We need the post that carries the fold-up push handle of a floor-cleaning robot and backs up its rear panel. Positions are in mm: x rearward from the drive axle, y from the centreline, z from the floor.

- Below: a steel deck, top at z 368, with M4 threads at x 68, y ±50.
- Two legs from the chassis stand with their inner faces at y ±66. They have M5 holes at x 68, z 386 and 446.
- Above: a plastic cover, underside at z 642. The handle's hinges are screwed through it with M5 at x 21 and 39, y ±42.
- Behind: the rear panel's screw wells end at x 55, with M4 at y ±45, z 392 and 560.
- A water tank reaches x 49 up to z 616. The rear panel's inside is at about x 85.
- An emergency stop switch, 15 mm across, points forward from the cover's rear wall at y 0. Its inner end is at x 60, z 614, and wants free room ahead of it.

People push or pull with 200 N, fore and aft, up to z 847. The dock pushes with up to 380 N at z 445. Indoors, damp. 1,000 a year.

The handle's moment decides this part. At the top it is 200 N × (847 − 640) mm = 41 N m, and it has to turn a corner from a shelf into an upright web. The shelf is 3 mm thick and 98 mm wide without its hinge holes, so it sees 41,400 / 147 = 282 MPa. S235 would yield; S355 holds.

One laser-cut blank is folded into a channel 132 mm wide. Its web lies at x 52 to 55, between the tank and the panel's wells. The flanges point rearward to x 77.5 and lie flat against the legs. The shelf runs forward under the hinges and a foot runs rearward on the deck. Bends have an inside radius of 6 mm, twice the thickness, to suit the stronger steel.

Clinch nuts take the hinge, leg and panel screws, because nobody can hold a nut in there later. Holes beside the bends are drilled after folding, so they don't distort. Powder coat keeps off the damp.

The part in OpenSCAD (millimetres):

```openscad
// Rear column. Takes the push on the handle and the dock's push on the rear panel.

$fn = 96;
eps = 0.01;

WALL = 3;
DECK_Z = 645;
PANEL_WELLS = [for (z = [392, 560], s = [-1, 1]) [s * 45, z]];  // screws that tie the rear panel to its column
STOP_Z = 616;
MID_X = -126;
HANDLE_AXIS = [75, 653.5];
HINGE_Y = 42;
HINGE_FOOT = [-36, -54];  // screws, from the hinge's axis
HINGE_SCREWS = [for (y = [-HINGE_Y, HINGE_Y], a = HINGE_FOOT) [HANDLE_AXIS[0] + a, y]];
UPPER_TOP = 368;
NUT_HOLE_4 = 5.4;  // holes for self-clinching nuts, M4 and M5
NUT_HOLE_5 = 6.4;
COLUMN_X = 178;
COLUMN_HALF = 66;
STRONG_BEND = 2;  // inside radius of bends in S355, in thicknesses
LEG_X = 65;
LEG_BOLT_Z = [386, 446];
LEG_BOLTS = [for (z = LEG_BOLT_Z) [LEG_X + 3, z]];
COLUMN_FEET = [for (s = [-1, 1]) [MID_X + COLUMN_X + 16, s * 50]];

// Rotations that point a cylinder along an axis
X = [0, 90, 0];
Y = [-90, 0, 0];
Z = [0, 0, 0];

module bores(points, way, d, depth) {
    for (at = points)
        translate(at) rotate(way) translate([0, 0, -eps])
            cylinder(d = d, h = depth + 2 * eps);
}

function on(points, z) = [for (p = points) [p[0], p[1], z]];
function across(points, y) = [for (p = points) [p[0], y, p[1]]];
function upright(points, x) = [for (p = points) [x, p[0], p[1]]];

function left(v) = [-v[1], v[0]];

// One face of a sheet with square bends: side is 1 for the left of the centre line, -1 for the right.
function face(line, t, radius, side) =
    let (
        n = len(line) - 1,
        runs = [for (i = [0:n - 1]) (line[i + 1] - line[i]) / norm(line[i + 1] - line[i])],
        mid = (radius + 0.5) * t
    )
    [
        line[0] + side * t / 2 * left(runs[0]),
        for (i = [1:n - 1])
            let (
                a = runs[i - 1],
                b = runs[i],
                centre = line[i] + (b - a) * mid,
                r = mid - side * sign(cross(a, b)) * t / 2
            )
            for (k = [0:24]) centre + r * (a * sin(k * 90 / 24) - b * cos(k * 90 / 24)),
        line[n] + side * t / 2 * left(runs[n - 1])
    ];

// Section of a sheet of thickness t along a centre line, bent at a radius of so many t.
module bent(line, t, radius = 1) {
    right_face = face(line, t, radius, -1);
    polygon(concat(
        face(line, t, radius, 1),
        [for (i = [len(right_face) - 1:-1:0]) right_face[i]]
    ));
}

// A channel with a foot, and a shelf that carries the plastic cover.
module column(t, deep, top, radius = 1) {
    web = MID_X + COLUMN_X + t / 2;
    y = COLUMN_HALF - t / 2;
    low = UPPER_TOP + t / 2;
    high = DECK_Z - WALL - t / 2;

    difference() {
        union() {
            rotate([90, 0, 0])
                linear_extrude(height = 2 * (y - 3 * t), center = true)
                    bent([[web + 22, low], [web, low], [web, high], [web - top, high]], t, radius);
            translate([0, 0, low + 3 * t])
                linear_extrude(height = high - low - 6 * t)
                    bent([[web + deep, -y], [web, -y], [web, y], [web + deep, y]], t, radius);
        }
        bores(on(COLUMN_FEET, UPPER_TOP), Z, 4.5, t);
    }
}

difference() {
    column(3, 24, 40, STRONG_BEND);
    bores(on(HINGE_SCREWS, DECK_Z - WALL - 3), Z, NUT_HOLE_5, 3);
    bores(across(LEG_BOLTS, -COLUMN_HALF), Y, NUT_HOLE_5, 2 * COLUMN_HALF);
    bores(upright(PANEL_WELLS, MID_X + COLUMN_X), X, NUT_HOLE_4, 3);
    bores([[MID_X + COLUMN_X, 0, STOP_Z - 2]], X, 24, 3);  // room ahead of the emergency stop switch
}
```
